A ball screw in a brake actuator pushes with 12 kN, and its nut's bearing must be held down on the cylinder. The same part keeps a ring gear from turning. Heights run from the cylinder's end face, upward.

- The cylinder carries an M56 x 1.5 outside thread over its last 16 mm. Below that lies a block.
- The bearing, 52 mm outside and 15 mm high, stands on the end face. Thrust lifts its outer ring, which must be clamped without play.
- A disc 52 mm across turns between 18 and 23 mm.
- The ring gear, 61.6 mm across, occupies 23 to 31 mm and must float slightly. Three lugs, 6.15 mm wide, reach a diameter of 65.2 mm at 60, 180 and 300 degrees. Peak torque is 9 N m.
- Motor leads pass 34 mm from the axis.
- Dry, greased space; 300,000 a year.

One turned sleeve of 6061-T6 can do both jobs, so bearing and gear share an axis. The motor leads allow 68 mm across; I take 66.

The lower end screws onto the cylinder with 12.5 mm of thread. It stops 1 mm above the block, so tightening clamps the bearing and nothing else. A shoulder reaches 2.5 mm inward over the outer ring. Its lip is 2.5 mm thick, and 12,060 N over π x 52 x 2.5 mm² is 30 MPa of shear. Bending adds about 90 MPa, still well inside the alloy's strength.

Above the lip the bore opens to 57.6 mm, which clears the turning disc. The top 8 mm are bored to 62 mm for the ring gear, leaving 0.2 mm all round for it to float. Three milled notches, 6.4 mm wide, cut right through the 2 mm wall there and take the lugs. At peak torque each lug presses with under 100 N, so the thin wall is enough.

The part in CadQuery (millimetres):

```python
"""Holder. Screws onto the cylinder, clamps the nut's bearing and carries the ring gear.

z runs upward from the holder's lower end, which lies 15 mm below the cylinder's end face.
"""

import cadquery as cq

BLOCK_H = 48
BLOCK_Z = 40
TOP_Z = BLOCK_Z + BLOCK_H
NUT_BEARING = (25, 32, 52, 15)
CYLINDER_TOP = 64
CYLINDER_THREAD = 56
GEAR_W = 8
RING_D, LUG_W, HOLDER_D, HOLDER_THREAD, HOLDER_LIP, GEAR_ROOM = 62, 6.4, 66, 12.5, 2.5, 57.6
BEARING_SPACER = (31.75, 3.2, 3)  # diameter, wall, length
HOLDER_Z = TOP_Z + 1
BEARING_Z = BLOCK_Z + CYLINDER_TOP
CARRIER_Z = BEARING_Z + NUT_BEARING[3] + BEARING_SPACER[2]
GEAR_Z = CARRIER_Z + 5

seat, gears, r = BEARING_Z - HOLDER_Z, GEAR_Z - HOLDER_Z, HOLDER_D / 2
thread, race, shoulder = CYLINDER_THREAD / 2, NUT_BEARING[2] / 2, seat + NUT_BEARING[3]

holder = (
    cq.Workplane("XZ")
    .polyline([
        (thread, 0), (r, 0), (r, gears + GEAR_W), (RING_D / 2, gears + GEAR_W), (RING_D / 2, gears), (GEAR_ROOM / 2, gears),
        (GEAR_ROOM / 2, shoulder + HOLDER_LIP), (race - 2.5, shoulder + HOLDER_LIP), (race - 2.5, shoulder), (race, shoulder), (race, seat + 0.5),
        (thread + 0.3, seat + 0.5), (thread + 0.3, HOLDER_THREAD), (thread, HOLDER_THREAD),
    ])
    .close()
    .revolve(360, (0, 0, 0), (0, 1, 0))
)
lugs = (
    cq.Workplane("XY", origin=(0, 0, gears))
    .polarArray(r, 60, 360, 3)
    .rect(8, LUG_W)
    .extrude(GEAR_W)
)

result = holder.cut(lugs)
```
